Six springs push this plate against a friction disc to lock a motor shaft; an electromagnet pulls it back. All positions are about the shaft axis.

- Travel: 0.15 mm when new, 0.3 when worn.
- Magnet poles: rings of 24 to 39 mm and 55 to 75 mm diameter.
- Springs: 59 N each, 6 mm across, on a 65 mm circle, every 60° from 50°.
- Friction disc: contact from 46 to 58 mm; it puts up to 4.1 N m on the plate, at its highest friction of 0.45.
- Three fixed pillars, 6 mm across, on a 66 mm circle at 70°, 193° and 310°, guide the plate and stop it turning.
- Screws with 7 mm heads, on the same circle at 33°, 147° and 270°, must be reached past the plate.
- A hub, 23 mm across, turns in the middle.
- Room: 76 mm diameter.
- Quantity: 20,000 a year.

The plate is part of the magnet's circuit, so it must be soft iron or low-carbon steel. DC01 strip is cheap, blanks cleanly and loses its field when the current stops. Both faces are ground, because the travel is only 0.15 mm.

It is 75 mm across, to cover the outer pole, with a 24 mm bore that clears the hub by 0.5 mm. At 4.8 mm thick, the flux leaving the inner pole crosses π × 39 × 4.8 = 588 mm², against that pole's 742. The steel works about a quarter harder than the pole face, which is acceptable.

Three open notches, 6.3 mm wide, slide on the pillars with 0.3 mm of play. Even if one pillar takes all the torque, it sees 4.1 / 0.033 = 124 N. Three more notches, 7.6 mm wide, let the screw heads pass. Both kinds end outside the 58 mm friction contact.

CAD program (FreeCAD, mm):

```python
"""Armature."""

import FreeCAD as App
import Part
from FreeCAD import Vector

BRAKE_D, BRAKE_PCD = 75, 66
MOUNT_ANGLES, SPACER_ANGLES = (33, 147, 270), (70, 193, 310)  # uneven, so that the brake goes together and on in one position
ARMATURE_T = 4.8
ARMATURE_BORE = 24
GUIDE_W, FLUTE_W = 6.3, 7.6  # notches for the spacers and for the mounting screws


def rim_notches(angles, width, height):
    """Three round-ended notches from the brake's screw circle out through its rim."""
    inner, outer = BRAKE_PCD / 2, BRAKE_PCD / 2 + width
    a = Vector(outer, -width / 2, 0)
    b = Vector(inner, -width / 2, 0)
    c = Vector(inner, width / 2, 0)
    d = Vector(outer, width / 2, 0)
    profile = Part.Wire([
        Part.LineSegment(a, b).toShape(),
        Part.Arc(b, Vector(inner - width / 2, 0, 0), c).toShape(),
        Part.LineSegment(c, d).toShape(),
        Part.LineSegment(d, a).toShape(),
    ])
    notch = Part.Face(profile).extrude(Vector(0, 0, height))
    return [notch.rotated(Vector(0, 0, 0), Vector(0, 0, 1), angle) for angle in angles]


def ring(outside, bore, height):
    return Part.makeCylinder(outside / 2, height).cut(Part.makeCylinder(bore / 2, height))


armature = ring(BRAKE_D, ARMATURE_BORE, ARMATURE_T)
armature = armature.cut(rim_notches(SPACER_ANGLES, GUIDE_W, ARMATURE_T))
armature = armature.cut(rim_notches(MOUNT_ANGLES, FLUTE_W, ARMATURE_T))

result = armature.removeSplitter()
Part.show(result)
```
